At each end of a servo motor's rotor a plate closes the core and gives a place for balancing at up to 7,000 rpm, where up to 10 g mm must be corrected at any angle. It is pressed onto a knurled shaft seat of 22.04 mm, 5 mm long, and bears on the core's end face, which is 33.4 mm across and ringed by magnets up to 39.4 mm; the stator's bore round it is 41 mm. Both ends together call for 20,000 plates a year.

A steel plate would lead the magnets' flux round their ends, so this one is brass, C360, which also turns and drills quickly from bar.

At 39 mm across it covers nearly all of the magnets' end faces, keeps them from creeping along the core, and clears the stator by 1 mm all round. It is 4 mm thick. The 22 mm bore has 0.04 mm of interference on the knurls and a chamfer at both ends, so the plate can go on either way round.

Twelve 3 mm holes lie on a 31 mm circle. A steel pin that fills one weighs 0.22 g and corrects 0.22 × 15.5 = 3.4 g mm. Five neighbours together give 12.8 g mm, more than the 10 asked, and shorter pins trim the rest. Adding weight in ready holes avoids drilling near the magnets after they are glued.

The model, in CadQuery:

```python
"""Balancing plate."""

import cadquery as cq

PLATE_D = 39
PLATE_BORE = 22
PLATE_T = 4
BALANCE_HOLES, BALANCE_HOLE_D, BALANCE_CIRCLE = 12, 3, 31

result = (
    cq.Workplane("XY")
    .circle(PLATE_D / 2)
    .circle(PLATE_BORE / 2)
    .extrude(PLATE_T)
    .edges(cq.selectors.RadiusNthSelector(0))
    .chamfer(0.5)
    .cut(
        cq.Workplane("XY")
        .polarArray(BALANCE_CIRCLE / 2, 0, 360, BALANCE_HOLES)
        .circle(BALANCE_HOLE_D / 2)
        .extrude(PLATE_T)
    )
)
```
